The middle of a driverless vehicle's chassis: it holds a 20 kg battery and two rocking wheel units, and closes the bay front and rear. Datum: vehicle centre on the floor, y to the rear, mm.

- Side walls: inner faces at x = ±294.5.
- Front and rear shelves join at y = ±380, top at z = 104.
- Roof caps rest at z = 362, with M4 screws at x = ±240, y = ±410 and ±475.
- Drive wheels: 150 diameter, 50 wide, at x = ±260, y = 0, z = 75. Reducers: 80 square, x = ±88 to ±184, same axis. Both move 12 up and down.
- Castor brackets pass forward at x = ±178 to ±262, z = 100 to 120, and rock 5 either way there.
- Pivot blocks at x = ±207, y = -270, on 10 mm pads welded to floor and side wall: four M8 each, from above into the pad, 65 x 50 apart; up to 3.6 kN upward on each.
- Arm buffers: M6 at x = ±207, y = -350 and -190. Tag reader, 60 square, looks down at (0, -320), with M4 screws at x = ±40.
- Cable bundles pass at z = 130, x = ±125 in front and ±170 behind, and at x = 0, z = 240.
- Ground clearance at least 20.
- 200 a year.

Floor and both end walls are one 4 mm steel plate, laser cut and bent four times. This saves two long welds and keeps the end walls square to the floor. The underside is at 25 mm.

The floor is cut away under wheels and reducers. A reducer's underside is at 35 mm and drops 12, which would strike the floor's top at 29. The opening reaches y = ±72 at the wheel, whose chord there is ±67 when it is fully down, and ±47 at the reducer.

The front wall has 94 mm windows from z = 86 to 135 for the castor brackets. Tabs 50 mm wide, bent outward at the top, carry the caps, so no extra brackets are needed. Cable holes are 42 mm, for grommets. Two 200 x 100 windows in each end wall take out 2.5 kg in all.

The pivot screws thread into the 10 mm pads, and their tips end in plain 9 mm holes in the floor. The floor alone would flex under 3.6 kN, so the thicker pad and the side wall must share that load.

The model, in CadQuery:

```python
"""Tub. Floor and both bulkheads, folded from one plate"""

import cadquery as cq

HALF_W = 300
HALF_L = 650
SKIN = 1.5
CAP_Z = 323
ROOF_Z = 365
CAP_T = 3
TAB_X, TAB_W, TAB_END = 240, 50, 490  # the bulkheads' tabs carry the caps
CAP_SCREWS = [(s * TAB_X, -y) for s in (1, -1) for y in (410, 475)]
PLATE, PLATE_R = 4, 4
WALL_OUT = HALF_W - SKIN
WALL_IN = WALL_OUT - PLATE
KEEL_Z = 25
BAY = 380
FLOOR_Z = KEEL_Z + PLATE
CASTOR_X = 220
LANE_X = 170
FRONT_LANE_X = 125
LANE_Z = 130
GROMMET_HOLE = 42
BATTERY_GROMMET = (0, 240)
FRONT_GROMMETS, REAR_GROMMETS = ([(-x, LANE_Z), (x, LANE_Z), BATTERY_GROMMET] for x in (FRONT_LANE_X, LANE_X))
READER_Y, READER_W, READER_SCREW_X = -320, 60, 40
TRACK = 520
WHEEL_W = 50
ARM_X = 184
ARM_T = 46
ARM_MID = ARM_X + ARM_T / 2
PIVOT_Y = -270
BUFFER_REACH = 80
BUFFERS = [(0, PIVOT_Y + s * BUFFER_REACH) for s in (-1, 1)]
BRACKET_X = (CASTOR_X - 42, CASTOR_X + 42)
BRACKET_ROOM, BRACKET_WAY_Z = 5, (86, 135)  # room on each side of the bracket, also its window's corner radius; the window's lower and upper edge
BRACKET_WAY_W = BRACKET_X[1] - BRACKET_X[0] + 2 * BRACKET_ROOM
GEAR_L = 96
CHEEK_X = 32.5
BLOCK_SCREWS = [(x, y) for x in (-CHEEK_X, CHEEK_X) for y in (-25, 25)]
CLEAR = {3: 3.4, 4: 4.5, 5: 5.5, 6: 6.6, 8: 9, 12: 12.2}
SIDES = (1, -1)


def level(z):
    return cq.Workplane("XY", origin=(0, 0, z))


def upright(y):
    return cq.Workplane("XZ", origin=(0, y, 0))


def shifted(spots, at):
    return [(x + at[0], y + at[1]) for x, y in spots]


def bore(face, spots, d, depth):
    """Plain holes into a face."""
    return face.pushPoints(spots).circle(d / 2).extrude(-depth)


def window(face, spots, w, h, r, depth):
    """Rounded openings into a face."""
    along = "|Z" if abs(face.plane.zDir.z) > 0.5 else "|Y"
    return face.pushPoints(spots).rect(w, h).extrude(-depth).edges(along).fillet(r)


def block(x, y, z):
    """A box between two x, two y and two z."""
    return cq.Workplane("XY", origin=(sum(x) / 2, sum(y) / 2, sum(z) / 2)).box(
        abs(x[1] - x[0]), abs(y[1] - y[0]), abs(z[1] - z[0])
    )


def prism(face, corners, depth):
    """An extruded polygon; a third number rounds that corner."""
    body = face.polyline([c[:2] for c in corners]).close().extrude(depth)
    for x, y, r in (c for c in corners if len(c) == 3):
        middle = face.plane.toWorldCoords((x, y, depth / 2)).toTuple()
        body = body.edges(cq.selectors.NearestToPointSelector(middle)).fillet(r)
    return body


inner, tab_z = BAY - PLATE, ROOF_Z - CAP_T
rim_z = tab_z - PLATE - PLATE_R

# the section of the folded sheet, in y and z
half = [
    (inner, FLOOR_Z, PLATE_R),
    (inner, tab_z, PLATE_R + PLATE),
    (TAB_END, tab_z),
    (TAB_END, tab_z - PLATE),
    (BAY, tab_z - PLATE, PLATE_R),
    (BAY, KEEL_Z, PLATE_R + PLATE),
]
section = half + [(-c[0], *c[1:]) for c in half[::-1]]
part = prism(cq.Workplane("YZ", origin=(-WALL_IN, 0, 0)), section, 2 * WALL_IN)

for x in ((-HALF_W, -TAB_X - TAB_W / 2), (TAB_W / 2 - TAB_X, TAB_X - TAB_W / 2), (TAB_X + TAB_W / 2, HALF_W)):
    part = part.cut(block(x, (-HALF_L, HALF_L), (rim_z, ROOF_Z)))

gear_x, wheel_x = ARM_X - GEAR_L - 4, TRACK / 2 - WHEEL_W / 2 - 4
half = [(HALF_W, 72), (wheel_x, 72, 8), (wheel_x, 47, 4), (gear_x, 47, 8)]
for s in SIDES:
    # corners that clear the caps; openings for wheel, arm and reducer
    corner = [(s * WALL_IN, CAP_Z), (s * WALL_IN, rim_z), (s * (WALL_IN - 14), rim_z)]
    opening = [(s * c[0], e * c[1], *c[2:]) for e in SIDES for c in half[::e]]
    bracket = (s * sum(BRACKET_X) / 2, sum(BRACKET_WAY_Z) / 2)
    part = (
        part.cut(prism(upright(-BAY), corner, -2 * BAY))
        .cut(prism(level(FLOOR_Z), opening, -PLATE))
        .cut(bore(level(FLOOR_Z), shifted(BLOCK_SCREWS, (s * ARM_MID, PIVOT_Y)), CLEAR[8], PLATE))
        .cut(bore(level(FLOOR_Z), shifted(BUFFERS, (s * ARM_MID, 0)), CLEAR[6], PLATE))
        .cut(window(upright(-BAY), [bracket], BRACKET_WAY_W, BRACKET_WAY_Z[1] - BRACKET_WAY_Z[0], BRACKET_ROOM, PLATE))
        .cut(bore(level(FLOOR_Z), [(s * READER_SCREW_X, READER_Y)], 4, PLATE))
        .cut(bore(level(tab_z), [(x, s * y) for x, y in CAP_SCREWS], 4, PLATE))
    )

result = (
    part.cut(window(level(FLOOR_Z), [(0, READER_Y)], READER_W + 2, READER_W + 2, 5, PLATE))
    .cut(window(upright(-BAY), [(-160, 270), (160, 270)], 200, 100, 15, 2 * BAY))
    .cut(bore(upright(-BAY), FRONT_GROMMETS, GROMMET_HOLE, PLATE))
    .cut(bore(upright(inner), REAR_GROMMETS, GROMMET_HOLE, PLATE))
)
```
